Two water tubes leave a vacuum pump side by side through threaded sleeves. In each sleeve an O-ring seals the tube. This part presses the O-ring home through a loose collar, and is undone by hand when the tubes come out.

Positions are from the sleeve's outer end.
- Sleeve: M30 × 1.5, threaded for 16 mm, with a 1 chamfer.
- Collar: 19 across. Its outer face stands 4 beyond the sleeve when the O-ring is seated. The part must press on the collar and never stop against the sleeve.
- Tube: 12.7 outside, running straight through.
- Neighbour: the second tube's axis is 50 away, and fingers must fit between.
- Room: the pump's top face is 20 above the tube's axis, and nothing may stand above it.
- It lies outside the seal, in shop air.
- 120 a year.

The nut has to bottom on the collar, so its cavity is 17 deep. With the collar's face 4 beyond the sleeve, the nut reaches 13 down the sleeve, and 1.5 of its thread is still free beyond the sleeve's end, so it stops on the collar first. About 12 of thread is engaged, or eight turns, ample for squeezing a small O-ring by hand.

It is turned from S235 bar in one piece. It lies outside the seal, so painted mild steel will do.

The outside is round, 36 across. That leaves a wall of 3 over the M30 thread, 2.6 under the knurl's grooves, and 14 between the two nuts for fingers. It also keeps the nut 2 below the pump's top face. There are no flats, as no spanner is needed. Smooth paint gives nothing to grip: oily fingers pinching it with 60 N at a friction of 0.1 give only 0.2 N·m, too little to rely on. So the 18 of straight outside has a straight knurl of 1 pitch, 0.4 deep, cut rather than rolled to keep it within the 36. Its flanks slope at 45°, where the same friction holds 1.2 times the force on them. With only a third of the pinch on the flanks, the fingers give 1 N·m. The paint goes on thin, so as not to fill the grooves.

The bore in the end wall is 13, so it slides over the 12.7 tube and bears on the 19 collar all round. The end wall is 10 thick, and its outer edge has an 8 chamfer. Thread depth is 14.5, with plain bore beyond for the tap to run out.

The part in FreeCAD (millimetres):

```python
"""Gland nut. Z = 0 is its open end, 13 down the sleeve from the sleeve's outer end when seated; z points outward, to the end wall."""

import FreeCAD as App
import Part
from FreeCAD import Vector

SLEEVE_D = 30
GLAND_BORE = 13
FINE = 1.5
NUT_THREAD = 14.5
NUT_DEEP = 17
KNURL_N, KNURL_DEEP = 113, 0.4  # grooves round the outside, 1 apart


def rod(d, z0, z1):
    return Part.makeCylinder(d / 2, z1 - z0, Vector(0, 0, z0))


def rim(p, d, z):
    return [e for e in p.Edges if isinstance(e.Curve, Part.Circle) and abs(e.Curve.Radius - d / 2) < 0.01 and abs(e.Curve.Center.z - z) < 0.01]


def knurled(d, z0, z1):
    """A toothed bar; what it shares with a round of d has a straight knurl with blunt ridges."""
    radii = (d / 2 + 0.1, d / 2 - KNURL_DEEP)
    corners = [App.Rotation(Vector(0, 0, 1), 180 * i / KNURL_N).multVec(Vector(radii[i % 2], 0, z0)) for i in range(2 * KNURL_N)]
    return Part.Face(Part.makePolygon(corners + corners[:1])).extrude(Vector(0, 0, z1 - z0))


def nut_room(d, hole):
    room = rod(d, 0, NUT_THREAD)
    return room.multiFuse([rod(d - FINE, 0, NUT_DEEP), rod(hole, 0, 2 * NUT_DEEP)]).removeSplitter()


p = rod(36, 0, 27)
p = p.makeChamfer(8, rim(p, 36, 27))
p = p.makeChamfer(1, rim(p, 36, 0))
p = p.common(knurled(36, -1, 28))  # the grooves run out in the chamfers
p = p.cut(nut_room(SLEEVE_D, GLAND_BORE))

result = p
Part.show(result)
```
